- This wall keeps battery gas away from switching contacts in a tow robot, and carries those contacts.
- x from the tail, y from the middle, z from the ground.
- It stands on the deck, z 237, between side plates at y ±206.
- The hood's back comes down to z 350, its inner face at x 397; M4 screws at y 0 and ±170, z 382.
- On the front hang two contactors of 220 g (M4, 54 apart, centred at y 20 and −55, z 344) and two fuse holders of 110 g (M4, 104 apart, centred at y 140, z 344 and 306).
- Cables cross in sealed M20 x 1.5 glands at y ±45, z 300 and y 178, z 264.
- Indoor use, with vibration from rough floors. Yearly need: 200.

Gas must not find a way round, so the wall fills the full 412 mm between the side plates and is welded to them and to the deck. It rises to z 400, which overlaps the hood's back by 50 mm and leaves 18 mm above the upper screws.

The switchgear is light, so threads set the thickness, not load. In 4 mm of S235 an M4 screw has 5.7 turns and an M20 x 1.5 gland 2.7, enough for a nylon gland. Contactors, fuses, hood and glands all screw directly into the plate, and nobody has to hold a nut in the battery bay.

It is a flat laser-cut blank without bends. Its rear face lies at x 397, so the hood's back rests flat against it.

The part in build123d (millimetres):

```python
"""Console bulkhead, drawn lying flat: x here is the robot's y, y is its height above the ground, and z runs forward from the rear face at the robot's x 397."""

from build123d import *

WIDTH = 420
SIDE_T = 4
WALL_T = 4
INNER = WIDTH / 2 - SIDE_T  # half the width between the side plates
DECK_T = 8
DECK_Z = 229
DECK_TOP = DECK_Z + DECK_T
BULKHEAD_TOP = 400
LEAD_GLANDS, HITCH_GLAND = [(-45, 300), (45, 300)], (178, 264)  # y, z: every cable leaves the battery bay through a sealed gland
RAIL_HOLE_Y = 170
HOOD_BACK_SCREWS = [(y, 382) for y in (-RAIL_HOLE_Y, 0, RAIL_HOLE_Y)]
CONTACTOR_AT = [(20, 344), (-55, 344)]
CONTACTOR_SCREWS = 54
FUSE_AT = (140, 344)
CHARGE_FUSE_AT = (140, 306)
FUSE_SCREWS = 104
GLAND_D = 20
ON = (Align.CENTER, Align.CENTER, Align.MIN)


def grid(dx, dy, at=(0, 0)):
    """The corners of a rectangle; a side of 0 gives a pair."""
    return [(at[0] + x, at[1] + y) for x in sorted({-dx / 2, dx / 2}) for y in sorted({-dy / 2, dy / 2})]


def discs(*groups):
    """Round holes in groups of (diameter, places)."""
    with BuildSketch() as sketch:
        for d, places in groups:
            with Locations(*places):
                Circle(d / 2)
    return sketch.sketch


SWITCHGEAR_HOLES = [p for span, places in ((CONTACTOR_SCREWS, CONTACTOR_AT), (FUSE_SCREWS, [FUSE_AT, CHARGE_FUSE_AT])) for at in places for p in grid(span, 0, at)]  # y, z

with BuildPart() as wall:
    with Locations((0, (DECK_TOP + BULKHEAD_TOP) / 2)):
        Box(2 * INNER, BULKHEAD_TOP - DECK_TOP, WALL_T, align=ON)
    extrude(discs((GLAND_D, [*LEAD_GLANDS, HITCH_GLAND]), (4, HOOD_BACK_SCREWS + SWITCHGEAR_HOLES)), WALL_T, mode=Mode.SUBTRACT)

result = wall.part
```
